A gearbox shaft turning at 17.5 rpm drives a roller chain, ISO 606 08B-1, to axle sprockets of 15 teeth that should turn at about 12.8 rpm. Your piece is the driving sprocket.

The shaft is 20 mm, with a parallel key 6 wide and 18 long whose top stands 12.5 from the axis. A seal sleeve, 25 across, ends at 0. A 30 mm end washer presses from the other side at 18. The chain's middle line is at 9.5.

Peak torque is 39 N m. The chain runs in silt and water behind a guard, without regular oiling. Two go into each crawler, 80 a year.

The speeds ask for 15 x 12.8 / 17.5 = 11 teeth. That gives a pitch circle of 45.1 mm and a chain pull of 39 / 0.0225 = 1.7 kN.

The blank is turned from C45, the gaps are milled and the keyway broached; zinc plating slows the rust. At 80 a year this needs no tool of its own, and the teeth can have the shape I want. Their seats have a radius of 4.4 for a roller of 4.26, with open flanks of 28°, so that mud is pressed out instead of lifting the chain.

The teeth are 7.2 wide and taper to 4 at the tip, to lead the chain on. The hub is 30 across, which passes inside the chain's side plates, and leaves 1.9 of wall at the keyway's corners. It fills the whole 18 between sleeve and washer. The key then bears 3.9 kN / (2.5 x 18) = 87 MPa.

CAD program (OpenSCAD, mm):

```openscad
// Drive sprocket.

$fn = 96;
eps = 0.01;

CHAIN_PITCH = 12.7;
SPROCKET_T = 7.2;
SPROCKET_L = 19;
SMALL_N = 11;
SMALL_OD = 50;
SMALL_HUB = 30;
PINION_L = 18;
SMALL_R = CHAIN_PITCH / 2 / sin(180 / SMALL_N);
TEETH_AT = SPROCKET_L / 2;
BORE = 20;
CHAMFER = 0.5;
KEY_W = 6;
KEYWAY_TO = 12.8;  // DIN 6885 in a bore of 20

SPROCKET_SEAT_R = 4.4;  // the seat is wider than the roller, so that mud is pressed out
SPROCKET_FLANK = 28;

function polar(r, angle) = [r * cos(angle), r * sin(angle)];

module sprocket_section(outside, hub, length, at = TEETH_AT) {
    low = at - SPROCKET_T / 2;
    high = at + SPROCKET_T / 2;
    bore_r = BORE / 2;
    hub_r = hub / 2;
    outside_r = outside / 2;
    polygon([
        [bore_r, CHAMFER],
        [bore_r + CHAMFER, 0],
        [hub_r - CHAMFER, 0],
        [hub_r, CHAMFER],
        [hub_r, low],
        [outside_r - 6, low],
        [outside_r, at - 2],
        [outside_r, at + 2],
        [outside_r - 6, high],
        [hub_r, high],
        [hub_r, length - CHAMFER],
        [hub_r - CHAMFER, length],
        [bore_r + CHAMFER, length],
        [bore_r, length - CHAMFER]
    ]);
}

// The gap on +x: a round seat and two straight flanks.
module sprocket_gap(pitch_r) {
    start = 90 + SPROCKET_FLANK;
    sweep = 180 - 2 * SPROCKET_FLANK;
    steps = 32;
    seat = [for (i = [0 : steps])
        [pitch_r, 0] + polar(SPROCKET_SEAT_R, start + sweep * i / steps)];
    flank_end = seat[0] + polar(6, SPROCKET_FLANK);
    polygon(concat(seat, [[flank_end.x, -flank_end.y], flank_end]));
}

module sprocket(teeth, pitch_r, keyed = true) {
    difference() {
        rotate_extrude()
            sprocket_section(SMALL_OD, SMALL_HUB, PINION_L);

        translate([0, 0, -eps])
            linear_extrude(SPROCKET_L + eps) {
                for (i = [0 : teeth - 1])
                    rotate(i * 360 / teeth)
                        sprocket_gap(pitch_r);
                if (keyed)
                    translate([0, -KEY_W / 2])
                        square([KEYWAY_TO, KEY_W]);
            }
    }
}

sprocket(SMALL_N, SMALL_R);
```
